A mower's track is tensioned by moving its front idler. The idler's fork ends in a 50 mm square slide, and you are to design what guides that slide.

Measure rearward from the idler axle in its working position. The slide's end is then at 376 mm, its last 6 mm being a cap only 46 mm square. It must be able to go 50 mm further back, to slacken the track, and 40 mm forward as the track stretches. The fork's back plate ends at 109 mm and moves with it. The guide stands on a flat beam, with the slide's axis 30 mm above it. A plate with the tension screw closes its rear end, which may lie no further back than 465 mm.

Sideways load at the axle is 1,100 N, when the machine leans on a stump across a 40 degree bank. There's mud, and both parts are painted. 600 a year.

Standard 60 × 60 × 4 mm square tube in S235 does this after one saw cut at each end, once its inner weld bead is ground flush from both ends. Left in, the bead can stand 1 mm or more proud and jam the slide. Its inside is 52 mm, so the slide has 1 mm a side for paint and tube tolerance, and its outside puts the axis at the required 30 mm.

It runs from 228 to 438 mm, 210 mm long. Drawn back by 50 mm, the slide ends at 426 mm and still has 12 mm to spare. The mouth stays 69 mm clear of the fork.

The long overlap keeps the side forces down. With the idler furthest forward, 102 mm of slide tube is still inside, and the mouth takes 1,100 × (268 + 102) / 102 = 4.0 kN. Half that overlap would raise it to 6.9 kN. In the working position the play lets the slide lean by 2 mm in 142, or 0.8 degrees, which I accept for a track wheel.

The part in CadQuery (millimetres):

```python
"""Slide housing. z runs rearward along the slide's axis from the mouth, which lies 228 mm behind the idler axle.
HOUSING_FRONT and HOUSING_REAR count from a point 520 mm behind that axle."""

import cadquery as cq

MID = 4
HOUSING, HOUSING_FRONT, HOUSING_REAR = 60, -292, -82


def tube(width, height, wall, length):
    """Cold-formed rectangular tube along z from 0."""
    outer = cq.Workplane("XY").rect(width, height).extrude(length).edges("|Z").fillet(2 * wall)
    bore = (
        cq.Workplane("XY")
        .rect(width - 2 * wall, height - 2 * wall)
        .extrude(length)
        .edges("|Z")
        .fillet(wall)
    )
    return outer.cut(bore)


def make_slide_housing():
    return tube(HOUSING, HOUSING, MID, HOUSING_REAR - HOUSING_FRONT)


result = make_slide_housing()
```
